This rod joins a 32 mm pneumatic piston to the slide of a gripper's toggle, over a stroke of 11.2 mm. With the slide's rear face as datum, the piston's front seat is 27 mm behind it. The slide ends in an M6 stud 10 mm long. The piston has a 6.1 mm hole through 7.1 mm of metal and is held by an M6 lock nut up to 8 mm high, tightened to 4 N m; a 4.5 x 1 mm O-ring must seal that hole. Between the two, the rod runs in a 10 mm bronze bush and a rod seal, whose wiper lip comes within 4.1 mm of the datum at the end of the stroke. Air pushes with up to 482 N and pulls with 435 N. Grit and oil reach the front end; 500 are needed yearly.

Grit at the wiper and a rubbing seal ask for a hard, smooth skin, so I turn the rod from C45, grind it and hard chrome it to 9.97 mm, a running fit in the 10 mm bush.

The front is tapped M6, with 12 mm of thread for the 10 mm stud. Two flats, 8 mm across, take a spanner. They are 3.5 mm long and so never reach the wiper lip, which would leak and tear on them.

Behind the 27 mm shaft a 15.2 mm stud passes the piston and the nut. Its O-ring groove, 4.5 mm at the root, is the weakest section. Tightening to 4 N m pulls about 4/(0.2 × 0.006) = 3.3 kN, or 210 MPa there, far more than the air does. The shaft's rear end tapers over 1.2 mm, so that the rod seal slides on without being cut.

The model, in FreeCAD:

```python
"""Rod."""

import FreeCAD as App
import Part
from FreeCAD import Vector
from math import radians, tan

EDGE = 0.3
HEAD_L = 44.5
PLATE_L = 9.5
BARREL_X = HEAD_L + PLATE_L
RUN = 0.03
CORE = {3: 2.5, 4: 3.3, 6: 5, 6.35: 5.5}  # tap drills
ROD_D = 10
CHROME = 0.01
SEAL_RAMP = 1.2  # length of the lead-in that a seal passes
SPIGOT_L = 4.5
RELIEF = 0.5
CENTRE_ROOT = 4.5
CENTRE_W = 1.3
CENTRE_AT = 2.2
STUD_D = 6
REAR_STUD = 15.2
ROD_THREAD, ROD_DRILL = 12, 14.5
NECK_D = 4.7
ROD_AF, ROD_FLAT = 8, 3.5  # spanner flats, which stop short of the wiper
KNEE = (20.6, 0)
SLIDE_REAR = 11.4
PISTON_X = BARREL_X + SPIGOT_L
ROD_X = KNEE[0] + SLIDE_REAR
ROD_L = PISTON_X + RELIEF - ROD_X


def turned(corners):
    """A turned piece from its (radius, z) section."""
    points = [Vector(0, radius, z) for radius, z in corners]
    section = Part.Face(Part.makePolygon(points + points[:1]))
    return section.revolve(Vector(0, 0, 0), Vector(0, 0, 1), 360)


def ring(inner_d, outer_d, start, width):
    return turned([(inner_d / 2, start), (outer_d / 2, start), (outer_d / 2, start + width), (inner_d / 2, start + width)])


def drilling(d, depth, thread_d, thread, mouth):
    """The room of a blind hole along +z, with its drill point, its thread and its lead-in."""
    wide = thread_d / 2
    return turned([
        (0, 0),
        (wide + mouth, 0),
        (wide, mouth),
        (wide, thread),
        (d / 2, thread),
        (d / 2, depth),
        (0, depth + d / 2 * tan(radians(20))),
    ])


def stud_profile(shoulder, length):
    stud, neck, end = STUD_D / 2, NECK_D / 2, shoulder + length
    return [(stud, shoulder), (stud, end - stud + neck), (neck, end), (0, end)]


def rod_profile():
    r = (ROD_D - RUN) / 2 - CHROME
    return [(0, 0), (r - EDGE, 0), (r, EDGE), (r, ROD_L - SEAL_RAMP), (r - EDGE, ROD_L), *stud_profile(ROD_L, REAR_STUD)]


rod = turned(rod_profile())
rod = rod.cut(ring(CENTRE_ROOT, ROD_D, ROD_L + CENTRE_AT, CENTRE_W))
rod = rod.cut(drilling(CORE[STUD_D], ROD_DRILL, STUD_D, ROD_THREAD, EDGE))
for y in (-ROD_AF / 2 - ROD_D, ROD_AF / 2):
    rod = rod.cut(Part.makeBox(ROD_D, ROD_D, ROD_FLAT, Vector(-ROD_D / 2, y, 0)))

result = rod
Part.show(result)
```
